Outer half of a door closer's telescopic forearm. Distances are from the elbow axis, along the arm.
- It slides under the web of a steel channel that is 15 mm wide and 4.5 mm deep inside, with 1 mm inner corner radii. The channel ends at 142 mm; a 14 mm collar fills it at the elbow.
- The 1.5 mm web has one slot, 4.5 mm wide, its end centres at 71.5 and 120 mm. Two M4×8 bolts pass down through it and 2.1 mm of washers to clamp the bar.
- The far end turns on a shoe pin, set anywhere from 188 to 224 mm, in a liner 7 mm outside and 5 mm long.
- Load: 770 N, push or pull.
- In view, indoors. Yearly need: 50,000.

A flat bar with three holes is quickest to blank, so I use 4 mm S235, pierced, blanked, tapped, reamed and nickel-plated.

It is 13 mm wide, the flat part of the web between the corner radii, so it clamps flat. The 48.5 mm slot less 36 mm of adjustment leaves 12.5 mm between the two bolts. They thread straight into the bar: 4 mm gives 5.7 turns of M4, and no loose nuts are needed inside the channel.

The first bolt is 104 mm from the shoe pin. Behind it the bar runs on 36.5 mm. At the longest setting 58.5 mm still lies in the channel, and at the shortest the tail stays well clear of the elbow collar.

The eye is reamed to 7 mm for the liner. Its section is (13 − 7) × 4 = 24 mm², which carries 770 N at 32 MPa. Ends are round and edges broken.

CAD program (FreeCAD, mm):

```python
"""Forearm bar.

The origin is on the first lock bolt's axis, not the elbow's, in the face that bears on the web; +X runs to the shoe pin.
"""

import FreeCAD as App
import Part
from FreeCAD import Vector

EDGE = 0.4
BAR_W, BAR_T = 13, 4
BAR_L, BAR_TAIL = 104, 30  # from the first lock bolt to the shoe pin, and back into the channel
LOCK_M = 4
LOCKS = (0, -12.5)
LINER_T = 1
SHOE_PIN_D = 5

r = BAR_W / 2
outline = Part.Wire([
    Part.LineSegment(Vector(-BAR_TAIL, -r, -BAR_T), Vector(BAR_L, -r, -BAR_T)).toShape(),
    Part.Arc(Vector(BAR_L, -r, -BAR_T), Vector(BAR_L + r, 0, -BAR_T), Vector(BAR_L, r, -BAR_T)).toShape(),
    Part.LineSegment(Vector(BAR_L, r, -BAR_T), Vector(-BAR_TAIL, r, -BAR_T)).toShape(),
    Part.Arc(Vector(-BAR_TAIL, r, -BAR_T), Vector(-BAR_TAIL - r, 0, -BAR_T), Vector(-BAR_TAIL, -r, -BAR_T)).toShape(),
])
bar = Part.Face(outline).extrude(Vector(0, 0, BAR_T))
bar = bar.makeFillet(EDGE, [e for e in bar.Edges if e.BoundBox.ZLength < BAR_T / 2])

holes = [(x, LOCK_M) for x in LOCKS] + [(BAR_L, SHOE_PIN_D + 2 * LINER_T)]
for x, d in holes:
    bar = bar.cut(Part.makeCylinder(d / 2, BAR_T + 2, Vector(x, 0, -BAR_T - 1)))

result = bar
Part.show(result)
```
